Eight small wheels keep the tracks of a pool robot in line between the big ones. At 20,000 robots that makes 160,000 a year, so keep it simple.

Each turns on a fixed plastic stub, 10 mm thick at its shoulder and about 9.7 near its tip. Take the shoulder's face as zero and measure outward. The shoulder is 12 across; a bracket's edge at 13.8 keeps the wheel on. The track's smooth inner band, from -1 to 11.9, passes 15 mm from the stub's axis.

The track turns the wheel at about 90 rpm. When someone rests the wet robot on the pool's edge, one wheel may take 100 N. There is sand about, chlorinated water is the only lubricant, and nobody will ever grease it.

A plain wheel that is its own bearing does this job. Acetal slides well on other plastics when wet, and injection moulding gives the finished piece in one shot.

The track's line fixes the radius at 15 mm. A width of 13 mm leaves 0.8 mm of end play between shoulder and bracket. The bore is 10.2 mm in its middle and opens slightly both ways, since the core pins meet there. The stub narrows outward, as only the inner half of the bore does, so a new wheel bears on about 6 mm of its length. With 100 N the mean bearing pressure there is 100 / (10 × 6) = 1.7 MPa, which is still low for acetal, at a sliding speed of only π × 0.01 × 90 / 60 = 0.05 m/s.

A solid wheel would sink and cool slowly. So hub and rim are walls of a little over 2 mm, joined by a 2.5 mm web at the outer face. The open side looks toward the shoulder.

The part in CadQuery (millimetres):

```python
"""Guide wheel. z points outward along the stub; z = 0 is the wheel's open end, which stands 0 to 0.8 mm off the shoulder."""

import cadquery as cq

WALL = 2.5  # thickness of the web
INSIDE_R = 1.3
GUIDE_R, GUIDE_Y = 15, (172, 185)  # radius, and both ends as measured from the robot's middle; only their distance counts here
STUB_D = 10


def near(a, b):
    return abs(a - b) < 0.05


width, bore = GUIDE_Y[1] - GUIDE_Y[0], STUB_D / 2 + 0.1
wheel = (
    cq.Workplane("XZ")
    .polyline([(bore + 0.06, 0.5), (bore + 0.5, 0), (bore + 2.1, 0), (bore + 2.25, width - WALL), (GUIDE_R - 2.35, width - WALL), (GUIDE_R - 2.2, 0), (GUIDE_R, 0),
               (GUIDE_R - 0.14, width - 0.8), (GUIDE_R - 0.9, width), (bore + 0.07, width), (bore, width / 2)])
    .close()
    .revolve(360, (0, 0, 0), (0, 1, 0))
    .edges("%CIRCLE")
    .filter(lambda e: near(e.Center().z, width - WALL))
    .fillet(INSIDE_R)
)

result = wheel
```
